All cables from the control cabinet plug in beside a linear axis. Design the panel that holds their sockets, one per machine, 500 a year, without press tools.

Heights are from the machine's bed, distances out from the axis's centreline, lengths from the first of two M4 threads. These threads are 200 mm apart, 55.5 mm out, in a ledge 38 mm high whose edge is 60 mm out and bevelled by 1 mm. Bed screws with 10 mm heads stand on the same ledge at -52, 48, 148 and 248 mm, 54 mm out, and must stay reachable.

Six M12 sockets face outward. Each has an 18 mm nut behind and reaches 10 mm inward; cables need room to turn behind them. Two bring in 200 V, so the panel needs three M4 earth studs. A sensor box, 46 × 22 mm, sits on top with two M3 screws 20 mm apart. A separate cover, on four M4 screws, will close the underside.

Plugs are pushed in with about 50 N.

One bend makes both faces: a shelf on the ledge and a front for the sockets. I use 2 mm stainless 304, laser-cut. Left bare, it lets the earth studs make contact without scraping paint.

The front is 123 mm out, so about 50 mm is left between the sockets' backs and the axis for cables to turn. It ends 1 mm above the bed. The panel is 280 mm long, with six 12.3 mm holes in a row at 28 mm pitch, which leaves 7 mm between the corners of neighbouring nuts.

Two notches, 13 mm wide, in the shelf's inner edge clear the middle two bed screws. The panel starts 46 mm before the first thread, so its ends stop 1 and 9 mm short of the outer two's heads. The axis can thus be unbolted with the panel in place.

A push of 50 N acts about 20 mm below the shelf. Over 60 mm of bend that is 25 MPa. The shelf is loaded harder where it is held: the nearer M4 screw stands 3.5 mm inside the ledge's bevel and may take the whole 1000 N mm, a pull of about 290 N. Over some 14 mm of shelf that is about 107 MPa, half of the 210 MPa at which 304 yields. The sensor box's screws go into pressed-in nuts, of the hardened type made for stainless sheet, as ordinary ones are too soft to bite into 304; the other holes in the shelf are plain 4.5 mm.

CAD program (CadQuery, mm):

```python
"""Socket panel. Where the cabinet's cables plug in; Y from its start."""

import cadquery as cq

HOLE_PITCH = 100
CLEARANCE = {2.5: 2.9, 3: 3.4, 4: 4.5, 5: 5.5, 6: 6.6}
CLINCH = {3: (4.2, 6.3, 1.5), 4: (5.4, 7.9, 2)}  # self-clinching nuts: shank and hole, body, height
LEDGE_DROP = 25
COVER_H = 34.5
PLATE_T = 12
CASE_END = COVER_H + PLATE_T
SENSOR_BOX_SCREWS = (-10, 10)
SENSOR_BOX_SCREW_X = 5

# The X slide
X_TOP = 63
X_HOUSING_T = 24.5
X_HOLES = 15
X_FIRST_HOLE = 45
X_START = CASE_END + X_HOUSING_T
X_LEDGE = X_TOP - LEDGE_DROP
X_COLUMNS = [X_FIRST_HOLE + k * HOLE_PITCH for k in range(X_HOLES)]

SHEET_T = 2
PANEL_START = 522
PANEL_LENGTH = 280
PANEL_INNER = -51
PANEL_OUT = -123
PANEL_BOTTOM = 1
PANEL_SOCKET_Z = 19.5
PANEL_SCREWS = (46, 246)
PANEL_SCREW_X = -55.5
PANEL_NOTCH = (13, 9)
PANEL_STUDS = ((-98, 88), (-98, 144), (-78, 236))
PANEL_SENSOR_BOX = (-92, 200)
COVER_SCREW_Y = 9
COVER_SCREW_X = (-111, -70)
SOCKET_D = 12
SOCKET_PLAY = 0.3
SOCKET_FIRST = 56
SOCKET_PITCH = 28
SOCKETS = ("X power", "X encoder", "Y power", "Y encoder", "Tool line", "Y sensor")
SOCKET_Y = {name: SOCKET_FIRST + k * SOCKET_PITCH for k, name in enumerate(SOCKETS)}


def sensor_box_screws():
    """The box lies a quarter turn round on the panel."""
    x, y = PANEL_SENSOR_BOX
    return [(x - across, y + SENSOR_BOX_SCREW_X) for across in SENSOR_BOX_SCREWS]


def panel_notches():
    """Where the X body's mounting screws stand under the panel's edge."""
    return [y for y in (X_START + x - PANEL_START for x in X_COLUMNS) if 0 < y < PANEL_LENGTH]


def cover_screws():
    return [(x, y) for y in (COVER_SCREW_Y, PANEL_LENGTH - COVER_SCREW_Y) for x in COVER_SCREW_X]


def panel_holes():
    """Through its top: (x, y, diameter)."""
    screws = [*[(PANEL_SCREW_X, y) for y in PANEL_SCREWS], *PANEL_STUDS, *cover_screws()]
    return [*[(x, y, CLEARANCE[4]) for x, y in screws], *[(x, y, CLINCH[3][0]) for x, y in sensor_box_screws()]]


# The bent sheet
top = X_LEDGE + SHEET_T
bend_in, bend_out = SHEET_T, 2 * SHEET_T
part = (
    cq.Workplane("XZ")
    .moveTo(PANEL_INNER, top)
    .lineTo(PANEL_OUT + bend_out, top)
    .tangentArcPoint((-bend_out, -bend_out))
    .lineTo(PANEL_OUT, PANEL_BOTTOM)
    .lineTo(PANEL_OUT + SHEET_T, PANEL_BOTTOM)
    .lineTo(PANEL_OUT + SHEET_T, X_LEDGE - bend_in)
    .tangentArcPoint((bend_in, bend_in))
    .lineTo(PANEL_INNER, X_LEDGE)
    .close()
    .extrude(-PANEL_LENGTH)
)

# Holes and notches through its top
ledge = cq.Workplane("XY", origin=(0, 0, X_LEDGE))
for x, y, d in panel_holes():
    part = part.cut(ledge.center(x, y).circle(d / 2).extrude(SHEET_T))
width, depth = PANEL_NOTCH
part = part.cut(
    ledge.pushPoints([(PANEL_INNER - depth / 2, y) for y in panel_notches()])
    .rect(depth, width)
    .extrude(SHEET_T)
)

# Sockets through its side
part = part.cut(
    cq.Workplane("YZ", origin=(PANEL_OUT, 0, 0))
    .pushPoints([(y, PANEL_SOCKET_Z) for y in SOCKET_Y.values()])
    .circle((SOCKET_D + SOCKET_PLAY) / 2)
    .extrude(SHEET_T)
)

result = part
```
